- Joins the right temple's hinge to the lens of rimless sunglasses. "Right" is as seen from the front, so the wearer's left.
- Datum: the fixing axis where it meets the lens front; "outboard" follows the lens there.
- Lens: 1.8 mm thick, front radius 90 mm, edge 4.6 mm outboard. A slit in the edge, 1.5 mm high with 0.5 mm corners, has its floor 3.4 mm outboard.
- A bought M1.4 × 5 stud, plain at one end, must stand 4.1 mm behind the lens front.
- Hinge axis: upright, 8.5 mm outboard and 5.9 mm behind the front. The open temple points 54.7° rearward of outboard.
- Temple's hinge barrel: 3.2 mm across, 1.15 mm high, at datum height. Its stop face lies 1.85 to 3.45 mm outside the axis.
- Hinge screw: M1.4 × 3.5, head 2 mm, from above.
- Loads at the fixing: 139 N mm bending outward; or, with the temple pushed up or down, 84 N mm twist and 113 N mm tipping.
- Sweat; gold-plated finish; 50,000 a year.

A bar 4 mm high and 1.6 mm thick sees about 135 MPa beside the stud's socket, too much for plastic, so it is 316 stainless steel. Metal injection moulding gives the curved seat, the crowned face and the bend round the lens edge in one piece.

The bar runs 3.1 mm inboard of the stud. Less its rounded tip, that is a 2.9 mm lever, and the stud's pull is 139 / 2.9 = 48 N. Tipping over the bar's edge pulls with 113 / 1.75 = 65 N. The plain end of the stud is brazed into a socket 0.9 mm deep, which holds it square.

A pin 1.43 mm high enters the lens slit and takes the twist. It is a slip fit, so it never wedges the lens.

At the hinge, a 10 mm saw cuts a 1.2 mm slot to make the fork. The upper barrel is moulded with a clear hole and a recess for the screw head. The lower one is tapped, and reaches 0.3 mm below the bar to give 1.5 mm of thread.

CAD program (FreeCAD, mm):

```python
"""Right end piece."""

import FreeCAD as App
import Part
from FreeCAD import Vector
from math import asin, cos, pi, radians, sin, tan

LENS_R = 90
LENS_T = 1.8
BAR_H, BAR_T, CROWN, BAR_EDGE = 4, 1.6, 0.45, 0.25
TIP_A, STUD_A, BEND_A = 43.3, 45.3, 48.5
TIP_SLANT, TIP_EDGE = 12, 0.2
BEND_R, LEG_L, TOE_IN = 3.5, 4, 10
PIN_L, PIN_SLIT, PIN_R, PIN_LEAD = 2, 1.5, 0.5, 0.2  # flat-sided locking pin, which sets the temple's level, and the width of its slit in the lens
PIN_FLOOR, PIN_GAP, PIN_PLAY = 3.4, 0.05, 0.07  # the floor lies clear of the pin, and the flanks are a slip fit, so that it never wedges the lens
PIN_H = PIN_SLIT - PIN_PLAY
PIN_X = PIN_FLOOR + PIN_GAP + PIN_L / 2
SOCKET_D, SOCKET_L = 1.42, 0.9  # braze seat, which holds the stud square
BARREL_R, BARREL_GAP, HEAD_SINK = 1.6, 0.25, 0.6
BARREL_H = 4.3  # the tapped barrel stands a little below the bar
FORK_WEB_A = 15
KNUCKLE_H = 1.15
KNUCKLE_PLAY = 0.05  # over 0.03 once plated, until the screw is tightened
FORK_GAP = KNUCKLE_H + KNUCKLE_PLAY
LEG_X = BARREL_R + BARREL_GAP
SAW_D, SLIT_X, SLIT_Y = 10, LEG_X - 0.05, -1  # the fork's floor, and where it runs out in the saw's arc
THREAD = 1.4
CLEAR = 1.5
HEAD_SEAT = 2.1


def swing(radius, angle):
    """A move along an arc whose centre lies on +y."""
    return App.Placement(Vector(), App.Rotation(Vector(0, 0, 1), angle), Vector(0, radius, 0))


def arc(x, y, radius, first, last):
    """An arc in the XY plane, between two angles in radians."""
    circle = Part.Circle(Vector(x, y, 0), Vector(0, 0, 1), radius)
    return Part.Arc(circle, first, last).toShape()


def bar_section(thickness):
    """The crowned section of the metalwork, with its flat back on x = 0."""
    top = BAR_H / 2
    crown_r = (top**2 + CROWN**2) / (2 * CROWN)
    crown_x = thickness - crown_r
    # centres of the rounded corners
    y = top - BAR_EDGE
    tilt = asin(y / (crown_r - BAR_EDGE))
    front = crown_x + (crown_r - BAR_EDGE) * cos(tilt)
    return Part.Wire([
        arc(crown_x, 0, crown_r, -tilt, tilt),
        arc(front, y, BAR_EDGE, tilt, pi / 2),
        Part.makeLine(Vector(front, top, 0), Vector(BAR_EDGE, top, 0)),
        arc(BAR_EDGE, y, BAR_EDGE, pi / 2, pi),
        Part.makeLine(Vector(0, y, 0), Vector(0, -y, 0)),
        arc(BAR_EDGE, -y, BAR_EDGE, pi, 3 * pi / 2),
        Part.makeLine(Vector(BAR_EDGE, -top, 0), Vector(front, -top, 0)),
        arc(front, -y, BAR_EDGE, 3 * pi / 2, 2 * pi - tilt),
    ])


def barrel_outline(slope):
    """A barrel round the pivot, with the web that ties it to a bar running forward."""
    root = LEG_X + 2 * BAR_EDGE
    x, y = -BARREL_R * sin(radians(slope)), BARREL_R * cos(radians(slope))
    barrel_start, barrel_end = Vector(BARREL_R, 0, 0), Vector(x, -y, 0)
    web = Part.makePolygon([
        barrel_end,
        Vector(root, -y - (root - x) * tan(radians(slope)), 0),
        Vector(root, 0, 0),
        barrel_start,
    ])
    round_side = Part.Arc(barrel_start, Vector(-BARREL_R, 0, 0), barrel_end).toShape()
    return Part.Face(Part.Wire([round_side] + web.Edges))


def tip_plane():
    """The slanted end of the right end piece; its normal points away from the metal."""
    slant = App.Rotation(Vector(0, 1, 0), -90 - TIP_SLANT)
    return swing(LENS_R, TIP_A - STUD_A) * App.Placement(Vector(), slant)


start = TIP_A - 1  # overlong, for the slanted cut
seat_start = swing(LENS_R, start - STUD_A)
seat_middle = swing(LENS_R, (start + BEND_A) / 2 - STUD_A)
seat_end = swing(LENS_R, BEND_A - STUD_A)
bend_angle = 90 + TOE_IN - BEND_A
bend_middle = seat_end * swing(BEND_R, bend_angle / 2)
bend_end = seat_end * swing(BEND_R, bend_angle)
leg_end = bend_end.multVec(Vector(LEG_L, 0, 0))

# the hinge's place from the stud; y points along the open temple
hinge = bend_end * App.Placement(Vector(LEG_L, LEG_X, 0), App.Rotation(Vector(0, 0, 1), -90))

path = Part.Wire([
    Part.Arc(seat_start.Base, seat_middle.Base, seat_end.Base).toShape(),
    Part.Arc(seat_end.Base, bend_middle.Base, bend_end.Base).toShape(),
    Part.makeLine(bend_end.Base, leg_end),
])
section = bar_section(BAR_T)
outward = App.Rotation(Vector(0, -1, 0), Vector(0, 0, 1), Vector(-1, 0, 0))
section.Placement = seat_start * App.Placement(Vector(), outward)
end = path.makePipeShell([section], True, False)

waste = Part.makeBox(10, 10, 5, Vector(-5, -5, 0))
waste.Placement = tip_plane()
end = end.cut(waste).removeSplitter()
tip = min(end.Faces, key=lambda face: face.CenterOfMass.x)
end = end.makeFillet(TIP_EDGE, tip.Edges)

barrel = barrel_outline(FORK_WEB_A).extrude(Vector(0, 0, -BARREL_H))
barrel.Placement = hinge * App.Placement(Vector(0, 0, BAR_H / 2), App.Rotation())
end = end.fuse(barrel).removeSplitter()

# locking pin
pin = Part.makeBox(PIN_L, LENS_T, PIN_H, Vector(PIN_X - PIN_L / 2, 0, -PIN_H / 2))
pin = pin.makeFillet(PIN_R, [e for e in pin.Edges if e.BoundBox.YLength > LENS_T / 2])
pin = pin.makeChamfer(PIN_LEAD, [e for e in pin.Edges if e.CenterOfMass.y > LENS_T - 1e-4])
end = end.fuse(pin).removeSplitter()

# stud socket
end = end.cut(Part.makeCylinder(SOCKET_D / 2, 2 * SOCKET_L, Vector(0, -SOCKET_L, 0), Vector(0, 1, 0)))

# head seat, free top barrel, tapped lower barrel
end = end.cut(Part.makeCylinder(HEAD_SEAT / 2, HEAD_SINK, hinge.Base + Vector(0, 0, BAR_H / 2 - HEAD_SINK)))
end = end.cut(Part.makeCylinder(CLEAR / 2, BAR_H / 2, hinge.Base))
end = end.cut(Part.makeCylinder(THREAD / 2, 2 * BARREL_H, hinge.Base - Vector(0, 0, BARREL_H)))

# the slit that makes the fork
slit_start, slit_end = Vector(SLIT_X - SAW_D, SLIT_Y, 0), Vector(SLIT_X, SLIT_Y, 0)
saw = Part.Arc(slit_start, Vector(SLIT_X - SAW_D / 2, SLIT_Y - SAW_D / 2, 0), slit_end).toShape()
sides = Part.makePolygon([
    slit_end,
    slit_end + Vector(0, SAW_D, 0),
    slit_start + Vector(0, SAW_D, 0),
    slit_start,
])
slit = Part.Face(Part.Wire([saw] + sides.Edges)).extrude(Vector(0, 0, FORK_GAP))
slit.Placement = hinge * App.Placement(Vector(0, 0, -FORK_GAP / 2), App.Rotation())
result = end.cut(slit).removeSplitter()
Part.show(result)
```
